We need the lower half of a two-blade folding propeller's hub. Its underside sits on the motor's flat top, which has four M4 threads at (±22.5, 0) and (0, ±16) mm from the shaft. The shaft's head, 20 mm across and 2 mm high, stands up in the middle. Each blade turns on a 12 mm pin, 48 mm either side of the shaft, pressed in from below. A blade with its washers takes 26 mm above your part, and its eye has a radius of 19 mm. An upper bridge closes the hub; its middle lies 4 mm higher than its ends and has to be held at that height by your part. The M4 screws pass down through everything. Each blade pulls 4.9 kN, shared about equally with the bridge, at up to 3,300 rpm; thrust is 330 N and torque 15 N m. Yearly need: 900.

Each blade puts about 2.45 kN into this half. I mill it from solid 7075 as a bar 120 mm long, 46 mm wide and 8 mm thick, which narrows toward the pins to save mass far from the shaft.

The smallest section in tension crosses the shaft's hole and two screw holes. There (46 - 20.1 - 9) × 8 = 135 mm² remain, which gives 18 MPa before bending. That leaves a wide reserve for fatigue.

Four pillars, 9 mm across, rise 30 mm: 26 for the blade and 4 for the raised middle of the bridge. They are one piece with the bar, so there are no loose spacers to lose when a blade is changed. The M4 screws run through them in 4.5 mm holes. The pillars toward the blades clear the eyes by 2 mm. The 20.1 mm hole centres the hub on the shaft's head.

CAD program (OpenSCAD, mm):

```openscad
// Propeller hub. The underside, which sits on the motor's flat top, lies at z = 108; the shaft's axis is x = y = 0.

$fn = 96;
eps = 0.01;

CLEAR_M4 = 4.5;
BOSS_Z = 108;
SHAFT_HEAD_D = 20;
HUB_SIZE = [120, 46];
HUB_T = 8;
PILLAR_D = 9;
BRIDGE_Z = 146;
PILLARS = [[-22.5, 0], [22.5, 0], [0, -16], [0, 16]];
BLADE_X = 48;
BLADE_PIN_D = 12;
BLADE_PINS = [[-BLADE_X, 0], [BLADE_X, 0]];

END_Y = 12;
END_R = 8;
SHOULDER_X = 16;
SHOULDER_R = 30;

function arc(centre, r, from, to, steps = 24) =
    [for (i = [0:steps]) let (a = from + (to - from) * i / steps)
        centre + r * [cos(a), sin(a)]];

// A bar that narrows from its shoulders to both ends.
module hub_plan(width, shoulder, radius) {
    end_x = HUB_SIZE[0] / 2;
    taper = atan((width / 2 - END_Y) / (end_x - shoulder));
    end_centre = [end_x - END_R, END_Y - END_R * tan((90 - taper) / 2)];
    shoulder_centre = [shoulder - radius * tan(taper / 2), width / 2 - radius];
    quarter = concat(
        [[0, 0]],
        arc(end_centre, END_R, 0, 90 - taper),
        arc(shoulder_centre, radius, 90 - taper, 90)
    );
    hull()
        for (i = [0, 1], j = [0, 1])
            mirror([i, 0, 0]) mirror([0, j, 0]) polygon(quarter);
}

module holes(d, places) {
    for (p = places)
        translate([p[0], p[1], BOSS_Z - eps])
            cylinder(d = d, h = BRIDGE_Z - BOSS_Z + 2 * eps);
}

difference() {
    union() {
        translate([0, 0, BOSS_Z])
            linear_extrude(HUB_T)
                hub_plan(HUB_SIZE[1], SHOULDER_X, SHOULDER_R);
        for (p = PILLARS)
            translate([p[0], p[1], BOSS_Z])
                cylinder(d = PILLAR_D, h = BRIDGE_Z - BOSS_Z);
    }
    holes(CLEAR_M4, PILLARS);
    holes(BLADE_PIN_D, BLADE_PINS);
    holes(SHAFT_HEAD_D + 0.1, [[0, 0]]);
}
```
